To straighten shafts, our press has two loose blocks that stand on its bed and carry the shaft from side to side. Each block is a base plate with an upright part on top, which holds the shaft. You design the upright part.

The base, of S355 steel, is 130 mm wide, 264 mm long from front to rear and 35 mm thick. It bridges a gap of 208 mm between the bed's two sides. Your part stands along the middle of the base and must act as one beam with it. The shaft crosses it at a right angle, above the middle of the gap.

Shafts up to about 55 mm in diameter must lie on flat faces and not roll; thicker ones may rest on edges. The press gives 490 kN, shared by two blocks, so reckon with 245 kN straight down. People lift the blocks on and off by hand, and every millimetre of height costs working space. Yearly need: 1,200.

Besides holding the shaft, this part has to stiffen the base. Alone, the 35 mm base would bend across the gap with 122.5 kN x 104 mm / 26,500 mm³ = 480 MPa, and yield.

I set a 25 mm plate of S355 on edge, laser-cut and welded to the base. It is 86 mm high, with 66 mm left under the notch. Together the two have about 59,500 mm³ there, which brings the stress down to 214 MPa by the same sum.

- **Notch:** a V of 90 degrees, 42 mm wide and 20 deep. Shafts up to 59 mm touch both flanks; thicker ones rest on its two edges. A 3 mm radius at the bottom avoids a sharp corner where the stress is highest.
- **Foot:** 208 mm long, so it reaches from one side of the gap to the other.
- **Ends:** they slope inward from 19 mm above the base, because the bending fades toward the supports. That saves 0.6 kg on a block that is lifted by hand.

CAD program (CadQuery, mm):

```python
"""Block web."""

import cadquery as cq

WEB_T = 25
WEB_H = 86

result = (
    cq.Workplane("XY")
    .polyline(
        [
            (104, 0),
            (104, 19),
            (55, WEB_H),
            (21, WEB_H),
            (0, WEB_H - 21),
            (-21, WEB_H),
            (-55, WEB_H),
            (-104, 19),
            (-104, 0),
        ]
    )
    .close()
    .extrude(WEB_T)
    # Outer top corners and the bottom of the notch
    .edges("|Z")
    .filter(lambda e: abs(e.Center().x) < 1 or abs(abs(e.Center().x) - 55) < 1)
    .fillet(3)
    # Shoulders
    .edges("|Z")
    .filter(lambda e: abs(e.Center().y - 19) < 1)
    .fillet(10)
)
```
